End piece and handle of a slide-in drone battery, pulled by hand. Datum: centre of the case's rear end; x forward into the aircraft, z up, mm.

- Case: 92 wide, 100 high, with four screw ports at y ±42.6, z ±46.6 for 2.9 mm screws.
- Cells: 84 × 85 block whose rear end must be stopped at x = 18.
- Bay: opening 93 wide, 106 high. A foam strip 4.5 wide round it has to be pressed by this part.
- Latch: a 10 mm bolt across the aircraft at x = −11, z = 39, its tip 47 from the battery's middle. It must drop in 0.7 before the battery is home. The battery fits the left or right bay, so the bolt may come from either side.
- A fixed panel stands 53 from the middle on the latch side.
- Seals push the battery out with up to 60 N.
- Rain. 200 a year.

The part needs a hollow body, an undercut grip and side notches, at 200 a year. Printing in PA12 gives all three without tooling.

The body is 104 mm wide, 1 mm clear of the panel, with 2.5 mm walls. A rim 115 mm high overlaps the bay's opening all round and presses the strip. Two ribs stand out at the back with a well between them, 40 mm wide and 14 mm deep. It runs 9 mm behind each rib, so two fingers can hook in and pull.

Each flank has a notch 5.5 mm deep, 0.5 mm more than the bolt's reach, so the battery fits either bay. The notch runs 0.7 mm past the bolt at its front edge, which lets the bolt drop before the battery is home. Solid material backs it against the 60 N.

A hollow block 76 mm square reaches 18 mm into the case and stops the cells. A 38 mm hole in it lets the powder out. The screws sit in deep wells on a 4 mm seat.

The model, in CadQuery:

```python
"""Pack face."""

import math
import cadquery as cq

WALL = 2
BELLY_Z = 311
FLOOR_TOP = BELLY_Z + WALL + 5
PACK_Y = 114
PACK_H = 100
GUIDE_T = 4
PACK_Z = FLOOR_TOP + GUIDE_T + PACK_H / 2
CASE_X = (-216, 48)
PORTS = [(y, z) for y in (-42.6, 42.6) for z in (-46.6, 46.6)]
FACE_W, FACE_WALL = 104, 2.5
FACE_SIDE = [(0, -55), (-16, -55), (-34, -2), (-34, 36), (-25, 52), (0, 52)]  # from the case's end
FACE_RIB_Y, FACE_RIB_W, FACE_SEAT, FACE_RIM, FACE_TAB = 24, 26, 4, 115, (6, 16, 3)
GRIP_X, GRIP_Z, GRIP_W = (-35, -20), (1, 35), 40  # a well between the ribs undercuts them for two fingers
CELL = (232, 84.4, 7.1)
CELL_X = -82
CELL_STOP = 76
STOP_WALL = 2
LATCH_X = -227
LATCH_Z = 411
BOLT_Y = (9, 44, 67)
BOLT_D = 10
LATCH_SLACK = 0.7  # the bolt drops in this far before the pack is home
SIDES = (1, -1)
BOLT_HOLE = 3.2


def flat(long, wide, radius, thick):
    """A plate with round corners."""
    return cq.Workplane("XY").box(long, wide, thick, centered=(True, True, False)).edges("|Z").fillet(radius)


def side_prism(points, width, y, wall):
    """A side profile extruded across the pack, centred on y and drawn in by the wall."""
    profile = cq.Workplane("XZ", origin=(0, y + width / 2 - wall, 0)).polyline(points).close()
    if wall:
        profile = profile.offset2D(-wall)
    return profile.extrude(width - 2 * wall)


def pack_face_block(wall):
    """The face of a pack with its two grips; with a wall, the room in it."""
    front = FACE_SIDE[2][0]
    block = (
        side_prism(FACE_SIDE, FACE_W, 0, wall)
        .edges("|Y")
        .filter(lambda e: e.Center().x < -wall - 1)
        .fillet(8 - wall)
        .edges()
        .filter(lambda e: abs(e.Center().y) > FACE_W / 2 - wall - 0.01 and e.Center().x < -wall - 1)
        .fillet(4 - wall)
    )
    rib_side = [(front + 4, -12), (front - 6, 4), (front - 6, 36), (front + 8, 51), (front + 12, 51), (front + 12, -12)]
    for way in SIDES:
        rib = (
            side_prism(rib_side, FACE_RIB_W, way * FACE_RIB_Y, wall)
            .edges("|Y")
            .filter(lambda e: e.Center().x < front)
            .fillet(12 - wall)
        )
        block = block.union(rib)
    return block


def finger_well(wall):
    """The undercut between a face's ribs; with a wall, what stands round it."""
    return (
        cq.Workplane("XY")
        .box(GRIP_X[1] - GRIP_X[0] + 2 * wall, GRIP_W + 2 * wall, GRIP_Z[1] - GRIP_Z[0] + 2 * wall)
        .edges("|X")
        .fillet(6 + wall)
        .translate((sum(GRIP_X) / 2, 0, sum(GRIP_Z) / 2))
    )


lock_x, lock_z, notch = LATCH_X - CASE_X[0], LATCH_Z - PACK_Z, BOLT_D + 1.4
bite, reach_in = BOLT_Y[2] - PACK_Y + FACE_W / 2 + 0.5, CELL_X - CELL[0] / 2 - CASE_X[0]
front, slope = FACE_SIDE[2][0], math.degrees(math.atan2(FACE_SIDE[1][0] - FACE_SIDE[2][0], FACE_SIDE[2][1] - FACE_SIDE[1][1]))

stop_room = CELL_STOP - 2 * STOP_WALL
room = (
    pack_face_block(FACE_WALL)
    .union(
        cq.Workplane("XY", origin=(-2 * FACE_WALL, 0, 0))
        .box(reach_in + 2 * FACE_WALL - STOP_WALL, stop_room, stop_room, centered=(False, True, True))
    )
    .union(cq.Workplane("YZ").circle(CELL_STOP / 4).extrude(reach_in))  # lets the powder out
    .cut(cq.Workplane("YZ").pushPoints(PORTS).circle(4.6).extrude(-40))
)
for way in SIDES:  # backs the latch's notch
    room = room.cut(
        cq.Workplane("XY", origin=(0, way * FACE_W / 2, lock_z))
        .box(2 * (notch / 2 + 4 - lock_x), 2 * (bite + 2), notch + 6)
    )
room = room.cut(finger_well(WALL))

face = (
    pack_face_block(0)
    .union(flat(FACE_RIM, FACE_W, 2, FACE_WALL).rotate((0, 0, 0), (0, 1, 0), -90))  # rim for the seal
    .union(cq.Workplane("XY").box(reach_in, CELL_STOP, CELL_STOP, centered=(False, True, True)))  # the cells' rear stop
    .union(
        cq.Workplane("XY", origin=(-FACE_WALL - FACE_TAB[0], 0, FACE_SIDE[0][1] - FACE_TAB[2]))
        .box(*FACE_TAB, centered=(True, True, False))
    )
    .cut(room)
    .cut(finger_well(0))
)
for way in SIDES:
    face = face.cut(
        cq.Workplane("YZ", origin=(front - 6 - 1.2, way * FACE_RIB_Y, 20)).circle(6).extrude(2.4)
    )
    face = face.cut(
        flat(26, 26, 4, 4)
        .translate((0, 0, -1.2))
        .rotate((0, 0, 0), (0, 1, 0), -90 - slope)
        .translate(((FACE_SIDE[1][0] + front) / 2, way * FACE_RIB_Y, -29))
    )
face = face.cut(
    cq.Workplane("YZ", origin=(-2 * FACE_SEAT, 0, 0)).pushPoints(PORTS).circle(BOLT_HOLE / 2).extrude(2 * FACE_SEAT)
).cut(
    cq.Workplane("YZ", origin=(-FACE_SEAT, 0, 0)).pushPoints(PORTS).circle(3.1).extrude(-40)
)
notch_long = BOLT_D + 2 * LATCH_SLACK + 0.5
for way in SIDES:  # a notch each side: a pack fits either bay
    face = face.cut(
        cq.Workplane("XY", origin=(lock_x + BOLT_D / 2 + LATCH_SLACK - notch_long, way * FACE_W / 2, lock_z))
        .box(notch_long, 2 * bite, notch, centered=(False, True, True))
    )

result = face
```
